Each leg of our robot stand needs a top that the arm's base can be bolted to. The leg is square steel tube, 60 x 60 x 3 mm with 5 mm outside corners.

Take the leg's axis as datum. The base's iron foot lies flat on top, and an M16 screw comes down on the axis, reaching 18 mm below the foot. On two diagonal legs an 8 mm steel pin also locates the base. It stands 10 mm out of the top, 20 mm from the axis one way and 11 mm the other. The legs' axes stand on a 270 mm square, and from its middle the two pins lie at (115, 146) and (-115, -146). I want one part for all four legs.

When the arm brakes hard, one corner is pulled up with about 4 kN. The base must sit where its pins say, whatever happens to the stand while it is built. Four per stand makes 1,200 a year.

The screw decides the thickness. A 20 mm plate takes all 18 mm of the M16 as thread, more than one diameter, which suits mild steel. The 4 kN pull is only 25 MPa in the screw.

The blank is laser cut from S235 to the tube's outline, 60 x 60 mm with 5 mm corners, so it can be welded all round. Welding pulls the legs slightly out of place, so the milling and the holes wait until the stand is finished. Then all four tops are milled to one level. In the same clamping the thread is drilled and tapped right through, and the pin hole reamed, with all four caps at their true distances.

Without the milling, the four tops could lie a millimetre or so out of level. The iron foot would then rock, and its screws would bend it. Up to 2 mm may come off, as the 18 mm left still takes the whole screw. The model shows the finished holes, but in the plate's full 20 mm, with nothing milled off.

The pin hole is 7.98 mm and 10 mm deep from the milled top, a press fit for half of a 20 mm pin. It keeps 6 mm of steel to the edge. Every cap has the hole, and two of them stay empty.

The model, in FreeCAD:

```python
"""Leg cap."""

import math
import FreeCAD as App
import Part
from FreeCAD import Vector

DRILL_POINT = 140
PRESS = 0.02  # off the hole of a pressed m6 pin

TUBE = 60
TUBE_CORNER = 5
CAP_THICK = 20  # as cut; up to 2 is milled off the top once the stand is welded, before the holes
CAP_THREAD = 16
CAP_DOWEL = 8
CAP_DOWEL_AT = (-20, 11)
CAP_DOWEL_SUNK = 10


def reamed(face, at, d, depth):
    """A reamed blind hole, down from a face."""
    drill = round(d - 0.2, 1)
    drilled = depth + 0.5
    tip = drilled + drill / 2 / math.tan(math.radians(DRILL_POINT / 2))
    profile = [(0, 0), (d / 2, 0), (d / 2, -depth), (drill / 2, -depth), (drill / 2, -drilled), (0, -tip), (0, 0)]
    half = Part.Face(Part.makePolygon([Vector(r, 0, z) for r, z in profile]))
    hole = half.revolve(Vector(0, 0, 0), Vector(0, 0, 1), 360)
    return hole.translated(Vector(at[0], at[1], face))


def cap_flat():
    block = Part.makeBox(TUBE, TUBE, CAP_THICK, Vector(-TUBE / 2, -TUBE / 2, 0))
    corners = [e for e in block.Edges if e.BoundBox.ZLength > CAP_THICK / 2]
    return block.makeFillet(TUBE_CORNER, corners)


base_bolt_thread = Part.makeCylinder(CAP_THREAD / 2, CAP_THICK + 2, Vector(0, 0, -1))
base_dowel = reamed(CAP_THICK, CAP_DOWEL_AT, CAP_DOWEL - PRESS, CAP_DOWEL_SUNK)

result = cap_flat().cut(base_bolt_thread).cut(base_dowel)
Part.show(result)
```
